Four wheel arms on a mower are tied in pairs by flat rods, and each arm needs a pin for its rod to turn on. The arm is an 8 mm steel plate, and the pin is to be welded into it from the outer face. On the inner face the rod's eye is 10 wide with a 12.1 bronze bore. Screw heads 4.4 high stand on that same face, and the rod sweeps over them. At the front arms the mower's skirt is only 23 mm from that face, and the end of its rubber curtain 22. The rod pushes and pulls with up to 2.5 kN while swinging through about 77°, in mud and wet grass. It must come off without harming the pin. 1,600 a year.

The rod has to clear the screw heads, so I turn a collar 22 across and 7.2 high on the pin. With 0.3 mm of play the rod runs 7.5 mm off the arm and passes the heads by 3.1.

The journal is 11.96 mm. The load acts 5.3 mm from the collar, so 2,500 × 5.3 = 13 N m bends it, about 79 MPa. S355 carries that easily and welds well to the arm. A 16 mm spigot, 11 long, goes through the plate and stands 3 mm proud for the weld.

A groove for an E-clip, 9 mm at its bottom, starts 17.8 mm from the arm. That leaves the 10 mm eye 0.6 mm of end play. The pin ends 20.8 mm from the arm, 1.2 short of the curtain, so the rod can't be drawn off in place. Once both arms are off their shafts, a screwdriver opens the clips and the rod comes off.

CAD program (CadQuery, mm):

```python
"""Rod pin. Origin on the arm's inner face; its spigot is welded on the outer one."""

import cadquery as cq

RUNNING_PLAY = 0.04
ROD_T = 10
ROD_PIN_D = 12
ROD_PLAY = 0.3
COLLAR_D = 22
COLLAR_T = 7.2
SPIGOT_D = 16
SPIGOT_L = 11
ROD_GROOVE_Z = COLLAR_T + ROD_T + 2 * ROD_PLAY
ROD_PIN_L = ROD_GROOVE_Z + 3
E_CLIPS = {7: (14, 0.9), 9: (18.5, 1.1)}
ROD_CLIP = 9
GROOVE_PLAY = 0.1


def disc(outside, bore, thickness):
    return cq.Workplane("XY").circle(outside / 2).circle(bore / 2).extrude(thickness)


def clip_groove(size, z):
    """What the groove for an E-clip takes out of a pin, from z upward."""
    return disc(2 * size, size, E_CLIPS[size][1] + GROOVE_PLAY).translate((0, 0, z))


journal = ROD_PIN_D - RUNNING_PLAY
pin = (
    cq.Workplane("XY")
    .circle(SPIGOT_D / 2)
    .extrude(-SPIGOT_L)
    .union(cq.Workplane("XY").circle(COLLAR_D / 2).extrude(COLLAR_T))
    .union(cq.Workplane("XY").circle(journal / 2).extrude(ROD_PIN_L))
    .faces("<Z or >Z")
    .edges()
    .chamfer(0.5)
    .cut(clip_groove(ROD_CLIP, ROD_GROOVE_Z))
)

result = pin
```
